Between the flat back plate of a workshop gauge and its base, this seal must keep out oil and water jets; 30,000 are needed a year. From the case's centre, the plate is 54.3 mm round with flats 45.8 mm apart, and stops on four metal pads, 4.0 to 4.2 mm across, at (±12.5, ±17.7), which leave a gap of 1.05 mm. Its four screws pass through the pads into blind holes in the base. The base's floor has a 32 x 14 mm opening with 2 mm corners, centred at (3.9, −1.8), through which moving parts dip, and four open screw pockets, 4.9 mm across, at (−21, ±8.3) and (18, ±13.4), that lead into the case.

Water could get in at the rim, at the plate's screws and through the pockets. One sheet closes all three, where a ring along the edge would leave the plate's screws to be sealed apart.

The material is closed-cell NBR sponge, which bears oil and gives way over so wide an area without bowing the plate. It is 1.5 mm thick and squeezed to 1.05, which is 30%.

The sheet has the plate's own outline and runs unbroken over the screw pockets. At least 2.1 mm of it bears on the floor between a pocket and the edge. It is cut away over the opening, to leave the moving parts their room. Four 4.4 mm holes clear the pads, so the plate still seats on metal.

Every cut goes straight through, so a steel-rule die makes the piece in one stroke.

CAD program (CadQuery, mm):

```python
"""Back gasket."""

import cadquery as cq

CASE_D = 57.5
FLATS = 49
CORNER_R = 1.5
BACK_SCREW_X, BACK_SCREW_Y = 12.5, 17.7
BACK_SCREWS = [(i * BACK_SCREW_X, j * BACK_SCREW_Y) for i in (-1, 1) for j in (-1, 1)]
BACK_INSET = 1.6
HATCH_X, HATCH_Y, HATCH_L, HATCH_W, HATCH_R = 3.9, -1.8, 32, 14, 2  # opening in the floor, for the moving parts
SPONGE_T = 1.5
BACK_PAD_D = 4
SPONGE_HOLE_D = BACK_PAD_D + 0.4


def outline(height, inset=0, diameter=CASE_D, flats=FLATS):
    """The case's plan: a circle with two flats."""
    band = cq.Workplane("XY").rect(2 * diameter, flats - 2 * inset).extrude(height)
    return (
        cq.Workplane("XY")
        .circle(diameter / 2 - inset)
        .extrude(height)
        .intersect(band)
        .edges("|Z")
        .filter(lambda e: abs(e.Center().y) > 1)
        .fillet(CORNER_R)
    )


hatch = (
    cq.Workplane("XY")
    .center(HATCH_X, HATCH_Y)
    .rect(HATCH_L, HATCH_W)
    .extrude(SPONGE_T)
    .edges("|Z")
    .fillet(HATCH_R)
)
screw_holes = (
    cq.Workplane("XY")
    .pushPoints(BACK_SCREWS)
    .circle(SPONGE_HOLE_D / 2)
    .extrude(SPONGE_T)
)

gasket = outline(SPONGE_T, BACK_INSET).cut(hatch).cut(screw_holes)

result = gasket
```
